A square tube post, 15.85 mm wide inside, stands astride a 3 mm rib that runs up its middle for 76 mm from the post's foot. Two M4 bolts, 20 and 60 mm above the foot, pass through tube and rib and carry about 250 N down the post; the space on each side of the rib must be filled so that tightening them clamps the joint without denting the tube's 1.6 mm walls. The posts work indoors on a robot that gets rammed, and eight fillers are needed a year.

Each side of the rib leaves (15.85 − 3) / 2 = 6.43 mm. Aluminium plate of 6.35 mm fills that with 0.15 mm of slack in all, which the thin tube walls take up as the bolts tighten. At these sizes no face needs machining. Rolled plate can be some 0.2 mm over, though, and two fillers of 6.55 mm, 13.1 mm together, won't enter the 12.85 mm beside the rib. So try two offcuts of the plate and one of the rib's sheet in the tube before cutting, and rub down a face of the fillers if they bind. Plate can be as much under, and two fillers of 6.15 mm leave 0.55 mm, enough for the bolts to dent the walls. If the offcuts lie looser than 0.15 mm, fill the rest with shim strip, drilled for the bolts.

The piece is a flat strip of 5052, laser cut, with two 4.5 mm holes 40 mm apart. At 15.4 mm wide it slides into the tube with 0.45 mm to spare. At 70 mm long it runs 15 mm past each bolt, which spreads the clamping, and still ends within the 76 mm of rib. The corners are rounded to 2 mm. Both ends and both faces are alike, so it can't be fitted the wrong way round.

The model, in CadQuery:

```python
"""Post packer. Fills the post on each side of the rib, where its bolts clamp it.

Drawn flat, with y along the post and the origin midway between the bolts, 40 above the post's foot.
POST_BOLTS counts along the post from a point 170 below its foot."""

import cadquery as cq

CLEAR = {3: 3.4, 4: 4.5, 5: 5.5, 6: 6.6, 8: 9}
PACKER = (15.4, 70, 6.35)
POST_BOLTS = (190, 230)

packer = (
    cq.Workplane("XY")
    .box(*PACKER, centered=(True, True, False))
    .edges("|Z")
    .fillet(2)
    .faces(">Z")
    .workplane(origin=(0, 0, 0))
    .pushPoints([(0, z - sum(POST_BOLTS) / 2) for z in POST_BOLTS])
    .hole(CLEAR[4])
)

result = packer
```
